An electric actuator raises a mower's deck by turning a 28 mm cross shaft through this part, which must also show the cutting height some 240 mm from the shaft. With the shaft's axis as datum and the part upright, the actuator's 28 mm pin boss sits 100 mm above, and the part swings 15.8° each way; a screw boss of a gear case, 21 mm across, stands 44.5 mm ahead and 43.5 mm above, and a box wall 70 mm ahead begins 155 mm up. The actuator pushes with up to 3.5 kN, 14 mm beside the part's middle plane, outdoors in all weathers; the yearly need is 400.

Lever and pointer are one flat piece, laser-cut from 8 mm plate and welded to shaft and boss. A separate pointer would need fixing and setting.

The lever is 44 mm wide at both ends but only 32 mm at a waist 45 mm above the shaft. When it leans fully forward, the gear case's boss passes there with about 3 mm to spare; at full width they would touch.

The waist is also the weakest section. Bending gives 3,500 × 55 / 1,365 = 141 MPa. The push 14 mm off the plate adds 82 MPa of twist, together about 200 MPa. That is close to S235's limit, so I use S355.

The pointer ends 235 mm up and 35 mm back. With the lever fully forward, it keeps about 30 mm from the box wall; straight up, it would have under 1 mm.

The model, in build123d:

```python
"""Lift lever. The actuator's lever runs on into a pointer for the cutting height."""

import math
from build123d import *

PLATE = 8
BUSH_D = 14
LIFT_D = 28
LIFT_ARM = 110
LEVER_ARM = 100
ARM_SLOT = 8
BOSS_HOLE = 28.25


def sin(a):
    return math.sin(math.radians(a))


def cos(a):
    return math.cos(math.radians(a))


def polar(r, a, about=(0, 0)):
    return (about[0] + r * cos(a), about[1] + r * sin(a))


def tangents(wheels):
    """For wheels (u, v, r) in anticlockwise order: the angle at which a band round them leaves each."""
    return [math.degrees(math.atan2(b[1] - a[1], b[0] - a[0]) - math.acos((a[2] - b[2]) / math.dist(a[:2], b[:2])))
            for a, b in zip(wheels, [*wheels[1:], wheels[0]])]


def wrapped(wheels, grow=0, plane=Plane.XY):
    """The area inside a band that is stretched round wheels (u, v, r), in anticlockwise order; r is negative for a wheel on its back."""
    leaves = tangents(wheels)
    with BuildSketch() as sketch:
        with BuildLine():
            for k, (u, v, r) in enumerate(wheels):
                nu, nv, nr = wheels[(k + 1) % len(wheels)]
                CenterArc((u, v), abs(r + grow), leaves[k - 1] + 180 * (r < 0), (leaves[k] - leaves[k - 1]) % 360 - 360 * (r < 0))
                Line(polar(r + grow, leaves[k], (u, v)), polar(nr + grow, leaves[k], (nu, nv)))
        make_face()
    return sketch.sketch.moved(plane.location)


def holes(places, d):
    """Round holes in the open sketch."""
    with Locations(*places):
        Circle(d / 2, mode=Mode.SUBTRACT)


def lift_plate(shape, *bores, slotted=False, t=PLATE):
    with BuildPart() as plate:
        with BuildSketch(Plane.XZ):
            for wheels in shape:
                add(wrapped(wheels))
            for place, d in (((0, 0), LIFT_D + 0.3), *bores):
                holes([place], d)
            if slotted:
                with Locations((LIFT_ARM, 0)):
                    SlotCenterToCenter(ARM_SLOT, BUSH_D + 0.2, mode=Mode.SUBTRACT)
        extrude(amount=t / 2, both=True)
    return plate.part


LIFT_HUB_R, LIFT_EYE_R = 22, 15

waist = (0, 45, 16)  # it passes the gear case here

result = lift_plate([[(0, 0, LIFT_HUB_R), waist], [waist, (0, LEVER_ARM, LIFT_HUB_R)], [(0, LEVER_ARM, LIFT_EYE_R), (35, 235, 5)]], ((0, LEVER_ARM), BOSS_HOLE))
```
